Datum: robot's centre at floor level; x lengthwise, y across, z up, mm.
- Keeps three motors and a circuit board dry, 4 m deep in chlorinated water.
- Gear motors: 98 long, axes x 0, z 130; faces y ±133; flange 60 square, 7 deep; spigot 18; 10 mm shafts point outward; 5.7 N m. Feet at (±24, -24), (±13, 24) from the axis.
- A wedge, 3.4 to 4.2 thick, is pushed up behind each flange.
- Pump motor: 63 across, 92 long, upright at the centre; face z 197, holes on a 52 square, 8 mm shaft upward.
- Seals 22 x 7: one per drive, two on the pump.
- Cover below: 102 x 302 at z 76; gasket 2.8 wide, 3.2 high.
- Impeller duct: fixed at y ±46, z 222.
- M20 socket: (0, 69), on top.
- Floats, 122 x 52: on top, y ±112.
- Chassis posts: (±46, ±146).
- 20,000 yearly.

Every hole is a possible leak, so only three shafts and the socket pierce the box. The pump motor is screwed to blind bosses from inside. The gear motors stand on ribs at the end walls, and the wedges bear on ribs that hang from the roof. Two more ribs lie on each flange and take the 5.7 N m.

The box opens downward on to its cover. Water pressure then presses the joint together. The groove is 2.6 mm deep for a 3.2 mm gasket, which squeezes it by 0.6 mm, and 14 screws sit round the rim.

Glass-filled PP stands chlorine and is stiff enough for 3.4 mm walls. The roof lies at z 178, and only the pump motor gets a taller square room, which leaves space for the floats beside it.

The seal seats are moulded in. The core draws downward, and a slide at each end forms the drive's seal hub and its bore.

CAD program (CadQuery, mm):

```python
"""Motor box. Open downward. The gear motors are wedged against its ends, and the pump motor is screwed to blind bosses: only the three shafts and the socket pierce it."""

import math
import cadquery as cq

DRAFT = 1
LEAST_DRAFT = 0.6
LEAD_IN = 0.5
SIDES = (-1, 1)
PILOT, CLEAR, BOSS = 3.3, 4.6, 9
SMALL_PILOT = 2.8
SMALL_BOSS = 7.6
PULLEY_Z = 130
TUB_DRAFT = 0.52
BOX_X, BOX_Y, BOX_Z, BOX_WALL = 36, 134.5, (76, 178), 3.4
BOX_FLANGE, COVER = (51, 151), 3.5
BOX_FEET = [(x * 46, y * 146) for x in SIDES for y in SIDES]
COVER_SCREWS = [*[(x * 46.5, y) for x in SIDES for y in (-120, -60, 0, 60, 120)], *[(x * 35.5, y * 145.5) for x in SIDES for y in SIDES]]
GROOVE = (4.2, 2.6)
GASKET_LINE = (39.6, 138.1, 9)
MOTOR_FACE = 133
MOTOR_FEET = [(24, -24), (13, 24)]
MOTOR_BOSS = 18
MOTOR_FLANGE = (60, 7)
WEDGE_RIB = (119, 122.8)
PUMP_FACE = 197
PUMP_D = 63
PUMP_HOLES = 52
SEAL_D, SEAL_W, SEAL_SEAT = 22, 7, 3  # radial shaft seals 10 x 22 x 7 and 8 x 22 x 7
DUCT_POST_Y = 46
DUCT_POST_Z = 222
TOP_FLOAT_Y = 112
FLOAT_PEG_X = 20
FLOAT_PEG = (5, 28)
SOCKET_AT = (0, 69)
SOCKET_THREAD = 20


def tan(degrees):
    return math.tan(math.radians(degrees))


def block(z, width, depth, r, height, draft=DRAFT):
    """A centred block with rounded corners, raised from z and narrowing as it rises."""
    profile = cq.Sketch().rect(width, depth).vertices().fillet(r).reset()
    return cq.Workplane("XY", origin=(0, 0, z)).placeSketch(profile).extrude(height, taper=draft)


def post(root, way, length, tip, draft=DRAFT):
    """A round boss or core pin, tip across at its free end."""
    root, way = cq.Vector(*root), cq.Vector(*way)
    if draft:
        return cq.Solid.makeCone(tip / 2 + length * tan(draft), tip / 2, length, root, way)
    return cq.Solid.makeCylinder(tip / 2, length, root, way)


def turned(*points):
    """Points (radius, z) revolved about Z."""
    return cq.Workplane("XZ").polyline(points).close().revolve(360, (0, 0, 0), (0, 1, 0)).val()


def placed(shape, root, way):
    """The shape with its origin at root and its z along way."""
    return shape.moved(cq.Location(cq.Plane(root, (1, 0, 0), way)))


def pilot(mouth, way, depth, d=PILOT):
    """The hole for a thread-forming screw, with its lead-in."""
    r = d / 2
    hole = turned((0, -0.2), (r + 0.7, -0.2), (r, LEAD_IN), (r - depth * tan(0.5) * (depth > 10), depth), (0, depth))
    return placed(hole, mouth, way)


def both(*shapes):
    """Features of the left side, and their mirror images on the right."""
    return [*shapes, *(s.mirror("XZ") for s in shapes)]


def group(*shapes):
    """Separate features, to be added or cut together."""
    return cq.Compound.makeCompound(shapes)


def motor_feet():
    return [(s * x, z) for x, z in MOTOR_FEET for s in SIDES]


def pump_holes():
    return [(a * PUMP_HOLES / 2, b * PUMP_HOLES / 2) for a in SIDES for b in SIDES]


def seal_hub(seals):
    return SEAL_SEAT + seals * SEAL_W + 0.3


def seal_bore(seals):
    """From a motor's face outward: its pilot, a shoulder, and the seat of the shaft's seals."""
    r, end = SEAL_D / 2, seal_hub(seals)
    return turned((0, 0), (MOTOR_BOSS / 2 + 0.1, 0), (MOTOR_BOSS / 2 + 0.1, SEAL_SEAT), (r - 0.04 - 0.06 * seals, SEAL_SEAT), (r - 0.04, end - LEAD_IN), (r + LEAD_IN, end), (0, end))


def drive_bore():
    """The only hole in the left end of the motor box."""
    return placed(seal_bore(1), (0, -MOTOR_FACE, PULLEY_Z), (0, -1, 0))


def turret(wall, z0):
    """The pump motor's square room, or with wall its outside, from z0 up."""
    return block(z0, PUMP_D + 2 + 2 * wall, PUMP_D + 2 + 2 * wall, 5 + wall, PUMP_FACE + wall - z0)


def hung(x0, x1, y0, y1, top, bottom):
    """A rib of the left side that hangs from top, narrowing downward."""
    return (
        cq.Workplane("XY")
        .moveTo((x0 + x1) / 2, (y0 + y1) / 2)
        .rect(abs(x1 - x0), y1 - y0)
        .extrude(top - bottom, taper=LEAST_DRAFT)
        .rotate((0, 0, 0), (1, 0, 0), 180)
        .translate((0, 0, top))
    )


def box_room():
    z0, z1 = BOX_Z
    roof, half = z1 - BOX_WALL, MOTOR_FLANGE[0] / 2
    room = block(z0, 2 * BOX_X, 2 * BOX_Y, 5, roof - z0, TUB_DRAFT).union(turret(0, z1 - 5))
    ribs = []
    for x, z in motor_feet():  # the motor's feet stand on them
        seat = cq.Plane((0, -MOTOR_FACE - 0.04, PULLEY_Z + z), (1, 0, 0), (0, -1, tan(TUB_DRAFT)))
        ribs.append(cq.Workplane(seat).polyline([(x - 4, -5), (x + 4, -5), (x + 5, 80), (x - 5, 80)]).close().extrude(3))
    for s in SIDES:
        # behind the wedge; on the flange, against its torque
        ribs.append(hung(s * (half + 0.3), s * (BOX_X + 2), *WEDGE_RIB, roof + 1, z0 + 5))
        ribs.append(hung(s * (half - 9), s * (half - 6), WEDGE_RIB[1] + 3.4, BOX_Y + 1, roof + 1, PULLEY_Z + half + 0.05))
    for rib in ribs:
        room = room.cut(rib).cut(rib.mirror("XZ"))
    return room


z0, z1 = BOX_Z
UP, DOWN = (0, 0, 1), (0, 0, -1)

box = block(z0, 2 * (BOX_X + BOX_WALL), 2 * (BOX_Y + BOX_WALL), 5 + BOX_WALL, z1 - z0, TUB_DRAFT).faces(">Z").edges().fillet(3)
box = box.union(block(z0, 2 * BOX_FLANGE[0], 2 * BOX_FLANGE[1], 5, COVER))
box = box.union(block(z0, 2 * GASKET_LINE[0] + 7, 2 * GASKET_LINE[1] + 7, GASKET_LINE[2] + 3, COVER + 2, 8))
box = box.union(group(*(post((x, y, z0), UP, 14, SMALL_BOSS) for x, y in COVER_SCREWS)))

slope = (
    cq.Workplane("YZ")
    .polyline([(BOX_Y, z0 + 1), (BOX_FLANGE[1] - 0.2, z0 + 1), (BOX_FLANGE[1] - 0.2, z0 + COVER), (BOX_Y, z0 + COVER + 1)])
    .close()
    .extrude(31, both=True)
)
box = box.union(slope).union(slope.mirror("XZ"))  # draft for the slides

box = box.union(turret(BOX_WALL, z1 - BOX_WALL))
box = box.union(group(post((0, 0, PUMP_FACE), UP, seal_hub(2), SEAL_D + 6), *(post((x, y, PUMP_FACE), UP, 15.5, BOSS) for x, y in pump_holes())))

box = box.union(group(*both(post((0, -DUCT_POST_Y, z1), UP, DUCT_POST_Z - z1, SMALL_BOSS, LEAST_DRAFT))))
web_end = -PUMP_D / 2 - 2
web = (
    cq.Workplane("XY", origin=(0, 0, z1))
    .moveTo(0, (web_end - DUCT_POST_Y) / 2)
    .rect(2.4, web_end + DUCT_POST_Y)
    .extrude(PUMP_FACE - z1, taper=DRAFT)
)
box = box.union(web).union(web.mirror("XZ"))

box = box.union(group(*(post((e * FLOAT_PEG_X, s * TOP_FLOAT_Y, z1), UP, FLOAT_PEG[1], FLOAT_PEG[0], LEAST_DRAFT) for e in SIDES for s in SIDES)))
box = box.union(group(*both(post((0, -BOX_Y, PULLEY_Z), (0, -1, 0), MOTOR_FACE + seal_hub(1) - BOX_Y, SEAL_D + 6))))

box = box.cut(box_room())

x, y, r = GASKET_LINE
w = GROOVE[0]
groove = block(z0, 2 * x + w, 2 * y + w, r + w / 2, GROOVE[1], 0).cut(block(z0, 2 * x - w, 2 * y - w, r - w / 2, GROOVE[1], 0))
box = box.cut(groove)

box = box.cut(group(*both(drive_bore()), placed(seal_bore(2), (0, 0, PUMP_FACE), UP), post((*SOCKET_AT, z1 + 1), DOWN, 6, SOCKET_THREAD + 0.3)))
box = box.cut(group(*(pilot((x, y, PUMP_FACE), UP, 12.5) for x, y in pump_holes())))
box = box.cut(group(*both(pilot((0, -DUCT_POST_Y, DUCT_POST_Z), DOWN, 17, SMALL_PILOT), post((0, -DUCT_POST_Y, z1 - BOX_WALL), UP, 27, 3.4, LEAST_DRAFT))))
box = box.cut(group(*(pilot((x, y, z0), UP, 11.5, SMALL_PILOT) for x, y in COVER_SCREWS), *(post((x, y, z0), UP, 7, CLEAR, 0) for x, y in BOX_FEET)))

result = box
```
